When our delivery robot runs in under a closed cabinet, the cabinet's inner rails may rub along the sides of its deck. We want a free-turning guard at four points, 600 a year.

Measure y from the robot's centreline and z from the floor, in mm. Each guard turns on an upright stainless journal, 11.9 across, at y = 160, between a shoulder at z = 287 and a retaining ring at z = 267. The deck's side is at y = 195 and must never touch a rail. It is 1.5 mm sheet, and each guard looks out through a window in it, 50 mm long, centred on the journal and open up to z = 287.5. On the inner side a fixed skirt stands at y = 117.5.

The robot, about 120 kg, creeps in at 0.1 m/s, so a knock carries at most 0.6 J. Nobody will grease it, and it gets wet when the robot is wiped.

To reach past the deck at y = 195 the radius must exceed 35 mm; to clear the skirt it must stay under 42.5 mm. An 80 mm roller stands 5 mm out of the deck and keeps 2.5 mm from the skirt. At the sheet's inner face, y = 193.5, it is 43.7 mm wide, which leaves 3.1 mm to each end of the window.

White acetal runs dry on stainless steel, takes little water and leaves no mark on a rail. The roller is turned from rod. The bore is reamed to 12 mm, 0.1 mm over the journal. The height is 19.6 mm in a space of 20 mm, which leaves 0.4 mm to turn freely.

The roller's round flank leads it past the end or joint of a rail. Both outer edges have 2 mm chamfers, which help it past a rail's upper or lower edge when the deck is raised or lowered. The bore has a small chamfer at the top, toward the journal's shoulder.

CAD program (FreeCAD, mm):

```python
"""Arm roller."""

import FreeCAD as App
import Part
from FreeCAD import Vector

ROLLER_D = 80
ROLLER_H = 19.6
ROLLER_PIN = 12


def lead_in(shape, size, *circles):
    """Chamfers the circles (diameter, z) about the z axis."""
    found = [e for e in shape.Edges if isinstance(e.Curve, Part.Circle) and e.Curve.Center.distanceToLine(Vector(0, 0, 0), Vector(0, 0, 1)) < 0.01]
    return shape.makeChamfer(size, [e for e in found if any(abs(2 * e.Curve.Radius - d) < 0.005 and abs(e.Curve.Center.z - z) < 0.005 for d, z in circles)])


def make_arm_roller():
    """Fends the deck off a cabinet's inner rails. It turns about the z axis; its underside, toward the retaining ring, is z = 0."""
    roller = Part.makeCylinder(ROLLER_D / 2, ROLLER_H)
    roller = roller.cut(Part.makeCylinder(ROLLER_PIN / 2, ROLLER_H))
    roller = lead_in(roller, 2, (ROLLER_D, 0), (ROLLER_D, ROLLER_H))
    roller = lead_in(roller, 0.5, (ROLLER_PIN, ROLLER_H))
    return roller


result = make_arm_roller()
Part.show(result)
```
